This conductor joins four lithium cells at one end of an 18 V mower battery: two cells in parallel, in series with the next two. The four poles lie at the corners of a 23 mm square. The datum is the centre of that square, at the height of the poles.

A plastic holder covers the cells' shoulders and leaves a 10 mm round window over each pole. On the holder is a square recess for the conductor, 34 mm wide with 4.5 mm corner radii. Its floor lies 0.9 mm above the poles and its rim 2 mm above them. The conductor must reach all four poles, be resistance-welded to the steel cans, and take a soldered sense wire. The battery's fuse is 15 A, so that is the most it carries. The pack is closed but may see damp air. We need 40,000 a year.

The poles lie 0.9 mm below the recess floor, so a flat plate cannot touch them. I emboss four dimples 0.9 mm deep, with 45° flanks and a flat 6 mm foot that fits the 10 mm window and gives the electrodes a level face.

Mild steel strip, 0.3 mm thick, welds well to steel cans and costs less than nickel. The narrowest section between the two pairs is 33 mm less a 4 mm centre hole: 29 × 0.3 = 8.7 mm². At 15 A that is 1.7 A/mm². Over the 23 mm between poles it makes about 0.3 mΩ, so 0.07 W.

The plate is 33 mm square with 4 mm corners, 0.5 mm clear of the recess all round. At 40,000 a year it is embossed and blanked from strip in one tool, then barrel-plated with nickel, which also protects the cut edges from rust and takes solder.

The part in FreeCAD (millimetres):

```python
"""Cell link. z = 0 is the plate's underside, on the recess floor: 0.9 above the datum, which is at the height of the poles."""

import math
import FreeCAD as App
import Part
from FreeCAD import Vector


def tan(degrees):
    return math.tan(math.radians(degrees))


def four(x, y):
    return [(x, y), (-x, y), (-x, -y), (x, -y)]


CELL_PITCH = 23
LINK = 33
LINK_T = 0.3
CELL_COVER = 0.9
DIMPLE_D = 6
LINK_DIMPLES = four(CELL_PITCH / 2, CELL_PITCH / 2)


def post(at, d, z0, z1, draft):
    """A round boss or hole of diameter d at z0 that narrows toward z1; a negative draft widens it."""
    length = abs(z1 - z0)
    return Part.makeCone(d / 2, d / 2 - length * tan(draft), length, Vector(at[0], at[1], z0), Vector(0, 0, z1 - z0))


def add_dimples(strip, places):
    """Embosses a strip that lies on z = 0 down to the cells' poles."""
    cone = lambda p, z: post(p, DIMPLE_D, z - CELL_COVER, z, -45)
    strip = strip.fuse([cone(p, 0) for p in places])
    return strip.cut([cone(p, LINK_T) for p in places])


link = Part.makeBox(LINK, LINK, LINK_T, Vector(-LINK / 2, -LINK / 2, 0))
corners = [e for e in link.Edges if abs(e.CenterOfMass.z - LINK_T / 2) < 1e-6]
link = link.makeFillet(4, corners)
link = link.cut(Part.makeCylinder(2, LINK_T))
link = add_dimples(link, LINK_DIMPLES)

result = link
Part.show(result)
```
